Back shell of a hand-held robot panel, 4,000 a year. Datum: panel centre, z 0 at its back.

The front shell meets it at z 32: 300 × 208 mm, R20 corners, with a 23 mm brow on top. Thirteen 2.9 × 9.5 tapping screws go from behind into bosses ending at z 24.5: (0, 119), (±142.7, −1.5 ± 36), (±126, −1.5 ± 95.7), (±42, −1.5 ± 95.7).

Inside: a board at z 10 on four such screws, 100 × 46 apart round (0, 20), and a 278 × 184 display, centred at y −1.5, back at z 30.5, to be pressed forward. Outside: a 12 mm button at (−72, 52), a hand strap on screws at (−105, ±48), push-in rubber feet with 5 mm stems, and a cable boot with a 12 mm neck, centred at z 26 on the lower edge.

The emergency stop at (−26, 105) takes 200 N while the panel lies on a table.

A tough, light shell with this many bosses is a moulding, here in PP with a 2.5 mm wall. The sides lean in by 5° down to z 15, then slope in by 22 mm in all to a smaller back that is easy to hold.

The long way to the front's bosses is bridged by wells up to 22 mm deep, so the short screws reach from behind. Eight hollow posts end at z 30.5 and press the display forward; four shorter ones carry the board. The eight start at z 2.4, just within the floor: from z 2, the feet of the two at (±120, −77.5) would poke through the sloping skin by up to 0.4 mm sideways.

Six blind holes take the feet. Two of them, at (±45, 115), stand on legs under the brow, beyond the stop button, and the next pair is at y 64. A blow at y 105 falls between them, so the panel doesn't tip.

A 1.5 mm lip round the rim locates the front shell. The boot's neck drops into an open notch at the lower edge. Holes for feet and strap are blind, which keeps splashes out.

CAD program (build123d, mm):

```python
"""Pendant back."""

import math
from build123d import *

GASKET = 2
PENDANT_W = 300
PENDANT_D = 208
PENDANT_BROW = 23
PENDANT_CORNER = 20
PENDANT_SPLIT, PENDANT_H, PENDANT_WALL, BACK_TAPER, FRONT_TAPER, BELLY, BELLY_Z = 32, 42, 2.5, 5, 6, 22, 15
SCREEN_Y = -1.5
DISPLAY = (278, 184, 7)
BOSS_OFF = 3.7
DISPLAY_Z = PENDANT_H - PENDANT_WALL - GASKET
POWER_HOLE = 12
PENDANT_SCREWS = [(0, 119)] + [(i * x, SCREEN_Y + k * y) for i in (-1, 1) for k in (-1, 1)
                               for x, y in ((DISPLAY[0] / 2 + BOSS_OFF, 36), (126, DISPLAY[1] / 2 + BOSS_OFF), (42, DISPLAY[1] / 2 + BOSS_OFF))]
PANEL_AT = (0, 20)
PANEL_HOLES = (100, 46)
PANEL_Z = 10
BUMPERS = [(k * x, y) for x, y in ((100, -66), (110, 64), (45, 115)) for k in (-1, 1)]  # the last two stand out behind the stop button
BUMPER_D = 10
BUMPER_STEM = 5
BUMPER_DEPTH = 6
FREEDRIVE_AT = (-72, 52)
HAND_STRAP_X = -105
HAND_STRAP_SPAN = 96
BOOT_NECK = 12


def tan(angle):
    return math.tan(math.radians(angle))


def outline(points, plane=Plane.XY):
    """A closed sketch. A corner (u, v, "C", size) is chamfered, (u, v, "R", size) rounded."""
    with BuildSketch(plane) as sketch:
        with BuildLine():
            Polyline([p[:2] for p in points], close=True)
        make_face()
        for u, v, kind, size in (p for p in points if len(p) == 4):
            corner = sketch.vertices().sort_by_distance((u, v, 0))[0]
            chamfer(corner, size) if kind == "C" else fillet(corner, size)
    return sketch.sketch


UP = (Align.CENTER, Align.CENTER, Align.MIN)
SUNK = (Align.CENTER, Align.CENTER, Align.MAX)


def holes(places, d, depth):
    """Flat-bottomed holes under the places."""
    with Locations(*places):
        Cylinder(d / 2, depth, align=SUNK, mode=Mode.SUBTRACT)


WELL_Z, LIP, BOOT_Z = 22, 1.5, PENDANT_SPLIT - BOOT_NECK / 2
DISPLAY_POSTS = [(x, SCREEN_Y + y) for x in (-120, -65, 65, 120) for y in (-76, 76)]
PANEL_SCREWS = [(PANEL_AT[0] + i * PANEL_HOLES[0] / 2, PANEL_AT[1] + k * PANEL_HOLES[1] / 2) for i in (-1, 1) for k in (-1, 1)]
STRAP_SCREWS = [(HAND_STRAP_X, k * HAND_STRAP_SPAN / 2) for k in (-1, 1)]
BLIND_BOSSES = [(BUMPERS, BUMPER_STEM - 0.3, BUMPER_DEPTH), (STRAP_SCREWS, 2.3, 9)]  # places, hole and depth


def pendant_corners(inset, drawn_in=0):
    x, y, corner = PENDANT_W / 2 - inset - drawn_in, PENDANT_D / 2 - inset - drawn_in, ("R", PENDANT_CORNER - inset)
    brow = [(k * 55, y + PENDANT_BROW, "R", 300) for k in (1, -1)]
    return [(-x, -y, *corner), (x, -y, *corner), (x, y, *corner), *brow, (-x, y, *corner)]


def pendant_outline(inset, z=PENDANT_SPLIT, drawn_in=0):
    return outline(pendant_corners(inset, drawn_in), Plane.XY.offset(z))


def pendant_half(way, inset=0):
    """The front (way 1) or back (-1) as a solid, or the room that lies inset within it."""
    with BuildPart() as part:
        if way > 0:
            extrude(pendant_outline(inset), PENDANT_H - PENDANT_SPLIT - inset, dir=(0, 0, 1))
            draft(part.faces().filter_by(Axis.Z, reverse=True), Plane.XY.offset(PENDANT_SPLIT), FRONT_TAPER)
            fillet(part.faces().sort_by(Axis.Z)[-1].edges(), 5 - inset)
        else:
            knee = pendant_outline(inset, BELLY_Z + inset / 2, (PENDANT_SPLIT - BELLY_Z) * tan(BACK_TAPER))
            loft([pendant_outline(inset), knee, pendant_outline(inset, inset, BELLY - 0.7 * inset)], ruled=True)
    return part.part


def boot_notch(grow=0):
    half = BOOT_NECK / 2 + grow
    return [(-half, BOOT_Z - half, "R", half - 0.5), (half, BOOT_Z - half, "R", half - 0.5), (half + 1, PENDANT_SPLIT + LIP), (-half - 1, PENDANT_SPLIT + LIP)]


with BuildPart() as room:
    add(pendant_half(-1, PENDANT_WALL))
    with Locations(*PENDANT_SCREWS):
        Cone(5.6, 5.2, WELL_Z + PENDANT_WALL, align=UP, mode=Mode.SUBTRACT)
    for places, d, depth in BLIND_BOSSES:
        with Locations(*places):
            Cone(d / 2 + 2.1, d / 2 + 1.9, depth + 2, align=UP, mode=Mode.SUBTRACT)
with BuildPart() as part:
    add(pendant_half(-1))
    with Locations(*BUMPERS[-2:]):  # legs under the brow
        Cone(BUMPER_D / 2 - 0.3, BUMPER_D / 2, BELLY_Z, align=UP)
    add(room.part, mode=Mode.SUBTRACT)
    for places, d, depth in BLIND_BOSSES:
        with Locations(*places):
            Cone(d / 2, d / 2 - 0.1, depth, align=UP, mode=Mode.SUBTRACT)
    holes([Pos(*FREEDRIVE_AT, PENDANT_WALL)], POWER_HOLE + 0.3, PENDANT_WALL)
    extrude(pendant_outline(PENDANT_WALL / 2 + 0.15) - pendant_outline(PENDANT_WALL), LIP, dir=(0, 0, 1))
    with Locations(*PENDANT_SCREWS):
        Cone(3.6, 3.2, WELL_Z, align=UP, mode=Mode.SUBTRACT)
        Cylinder(1.65, PENDANT_SPLIT, align=UP, mode=Mode.SUBTRACT)
    with Locations(*[(x, y, PANEL_Z) for x, y in PANEL_SCREWS]):
        Cone(3.2, 3, PANEL_Z - 1, align=SUNK)
        Cone(1.05, 1.15, PANEL_Z - 1.5, align=SUNK, mode=Mode.SUBTRACT)
    high = DISPLAY_Z - DISPLAY[2]
    with Locations(*[(x, y, high) for x, y in DISPLAY_POSTS]):  # they press the display to the front
        Cone(4.6, 4.35, high - 2.4, align=SUNK)  # from just within the floor; from z 2, two would pierce the sloping skin
        Cone(3.05, 3.3, high - PENDANT_WALL - 1.5, align=SUNK, mode=Mode.SUBTRACT)
    extrude(outline(boot_notch(), Plane.XZ.offset(PENDANT_D / 2)), 5, both=True, mode=Mode.SUBTRACT)

result = part.part
```
